- Job: back up a sloping sheet front panel beside a push button, so that the panel doesn't give when the button is pressed.
- Side plate: 13 mm thick; its flat inner face is the datum. An M3 × 20 countersunk screw comes through it, square to the face and 5 mm behind the panel's back.
- Panel: its flat back is square to the side plate.
- Button: its axis is 37.5 mm from the datum, and its nut reaches to 26.5 mm. Button and nut must pass freely when the panel is taken off.
- Load: allow 50 N from a thumb.
- Indoors, dry, inside a housing.
- 300 a year.

The rest only has to fill the space between the screw and the panel's back, so a length of square bar will do. With the screw axis 5 mm behind the panel, 10 × 10 mm bar touches it with a whole flat face. That face also keeps the rest from turning on its single screw.

I cut it 18 mm long. It ends 8.5 mm short of the button's nut, so the button passes when the panel comes off. If all 50 N landed on the tip, the moment would be 50 × 18 = 900 N·mm. Over the 5 mm from screw to edge, that pulls the screw with 180 N, which is little for an M3.

The screw reaches 7 mm past the side plate. The end is tapped 8 mm deep in a 10 mm hole. The bar is 6061-T6, sawn, drilled in a jig and tumbled to take off the burrs.

The part in CadQuery (millimetres):

```python
"""Panel rest. Backs the front panel beside a button, and lets the button pass when the panel is drawn off."""

from math import radians, tan
import cadquery as cq

BAR, REST_L = 10, 18  # side of the square bar, length of the rest
THREADS = {"M3": (3, 0.5, 2.5, 3.4), "M4": (4, 0.7, 3.3, 4.5), "M5": (5, 0.8, 4.2, 5.5), "M6": (6, 1, 5, 6.6), "M8x1": (8, 1, 7, 9), "1/4-20": (6.35, 1.27, 5.1, 6.8), "G1/8": (9.728, 0.907, 8.8, 10)}
BAR_END = (8, 10)


def turned(*profile):
    """A solid of revolution about z from (radius, z) corners."""
    return cq.Workplane("XZ").polyline(profile).close().revolve(360, (0, 0), (0, 1))


def tapped(size, thread, depth):
    """A blind tapped hole, from z = 0 down."""
    major, _, core, _ = THREADS[size]
    return turned((0, 0), (0, -depth - core / 2 / tan(radians(59))), (core / 2, -depth), (core / 2, -thread), (major / 2, -thread), (major / 2, 0))


result = (
    cq.Workplane("XY")
    .rect(BAR, BAR)
    .extrude(-REST_L)
    .cut(tapped("M3", *BAR_END))
)
```
